The piston of a gripper's double-acting cylinder: bore 185 mm, 49 mm from end cover to roof, stroke 30 mm, 3 to 8 bar. Heights are from the cover.

It screws onto a steel hub with an M90 × 1.5 thread, which starts at 8.5 and ends at 19. Below the thread the hub has a 2 mm O-ring on an 87 mm root at height 7 and a flange 110 mm across, between 0.5 and 5.5. The cover is thin in the middle and may be struck only outside 178 mm diameter. The roof has an 81.4 mm opening at its centre.

Magnetic switches outside the cylinder read the position at three places, 120° apart. Carry a 10 × 8 mm magnet for each, facing it. A 4 mm pin in the hub's top, 17 mm from the axis and in line with one of the three places, fixes the hub's angle. Use a 178 × 4 O-ring and a PTFE guide band 4 × 1.5. Keep it light; 200 are needed yearly.

Cylinder height less stroke fixes the thickness at 19 mm. I turn it from 7075-T6, with rim, grooves, hub seat and thread in one chucking so they run true, and anodise it.

The rim is 184.4 mm, 0.3 clear of the bore all round, so the PTFE band does the guiding and metal doesn't touch. The O-ring groove is 178.2 mm at its root and squeezes the 4 mm cord by 0.6.

Underneath, only the rim outside 178 mm lands. Everything within is 0.5 higher, which spares the cover and lets air spread at once. On top, a boss 110 mm across stands 0.5 proud and meets the roof outside its opening.

The magnets go into three holes from below, 82 mm from the axis and 11.5 deep. The thread may stop at any angle, and holes drilled beforehand could end up 60° from the switches. So I drill them last, after anodising, with the piston locked on its hub by high-strength thread locker, in a jig set by the hub's pin. Piston and hub then stay a pair, and are replaced together. About 3.5 mm of metal stays above the drill point, so the holes don't leak through.

CAD program (FreeCAD, mm):

```python
"""Piston."""

import math
import FreeCAD as App
import Part
from FreeCAD import Vector

JAW_ANGLES = (90, 210, 330)
EDGE = 0.5
M90_FINE = (90, 1.5, 88.5)
DRILL_POINT, JIG_POINT = 140, 118  # carbide drills on the machines, HSS drills in a jig
PISTON_H = 19
PISTON_D, RIM_IN, BOSS_D, STOP_RISE = 184.4, 178, 110, 0.5  # the rim stops on the cover, next to its screws, and the boss on the roof
HUB_THREAD = M90_FINE
HUB_FLANGE_D = 110
HUB_FLANGE_TOP = 5.5
HUB_ROOM = 0.2
HUB_SEAL_BORE = 90.2
HUB_SEAL_TOP = 9
BAND_AT = 6.8
BAND_GROOVE_W = 4.2
BAND_ROOT = 181.8
PISTON_GROOVE_AT = 13.5
PISTON_GROOVE_W = 5.4
PISTON_GROOVE_D = 178.2
MAGNET_AT = 82
MAGNET_HOLE = 10.1
MAGNET_DEPTH = 11.5


def turned(angle, out, side=0.0):
    """The point that lies so far out along a ray from the axis, and so far to its left."""
    c, s = math.cos(math.radians(angle)), math.sin(math.radians(angle))
    return out * c - side * s, out * s + side * c


def spots(angles, out, sides=(0,)):
    return [turned(angle, out, side) for angle in angles for side in sides]


def below(z, points):
    return [App.Placement(Vector(x, y, z), App.Rotation(Vector(1, 0, 0), 180)) for x, y in points]


MAGNET_SPOTS = spots(JAW_ANGLES, MAGNET_AT)


def point_length(d, point=DRILL_POINT):
    return d / 2 / math.tan(math.radians(point / 2))


def revolved(outline):
    """A round body from its half section, (radius, height) point by point."""
    points = [Vector(r, 0, z) for r, z in outline]
    face = Part.Face(Part.makePolygon(points + points[:1]))
    return face.revolve(Vector(0, 0, 0), Vector(0, 0, 1), 360)


def drilled(d, depth, lead=0.0, point=DRILL_POINT):
    """A blind hole down from z = 0 with the drill's point, and a lead-in if one is given."""
    mouth = [(d / 2 + lead, 0), (d / 2, -lead)] if lead else [(d / 2, 0)]
    return revolved([(0, 0), *mouth, (d / 2, -depth), (0, -depth - point_length(d, point))])


def sink(body, tool, places):
    """Takes a hole out of the body at each place."""
    return body.cut([tool.transformed(place.toMatrix()) for place in places])


rim, boss, high = PISTON_D / 2, BOSS_D / 2, PISTON_H - STOP_RISE
thread, seal, recess = HUB_THREAD[0] / 2, HUB_SEAL_BORE / 2, HUB_FLANGE_D / 2 + HUB_ROOM

grooves = []
for root, at, width in ((BAND_ROOT, BAND_AT, BAND_GROOVE_W), (PISTON_GROOVE_D, PISTON_GROOVE_AT, PISTON_GROOVE_W)):
    low, top = at - width / 2, at + width / 2
    grooves += [(rim, low), (root / 2, low), (root / 2, top), (rim, top)]

piston = revolved([
    (RIM_IN / 2, 0), (rim - EDGE, 0), (rim, EDGE), *grooves, (rim, high - EDGE), (rim - EDGE, high),
    (boss + STOP_RISE, high), (boss, PISTON_H), (thread, PISTON_H), (thread, HUB_SEAL_TOP), (seal, HUB_SEAL_TOP),
    (seal, HUB_FLANGE_TOP + EDGE), (seal + EDGE, HUB_FLANGE_TOP), (recess, HUB_FLANGE_TOP), (recess, STOP_RISE),
    (RIM_IN / 2 - STOP_RISE, STOP_RISE)])
# Drilled last, with the piston locked on its hub, in a jig set by the hub's pin
piston = sink(piston, drilled(MAGNET_HOLE, MAGNET_DEPTH, EDGE, JIG_POINT), below(STOP_RISE, MAGNET_SPOTS))

result = piston
Part.show(result)
```
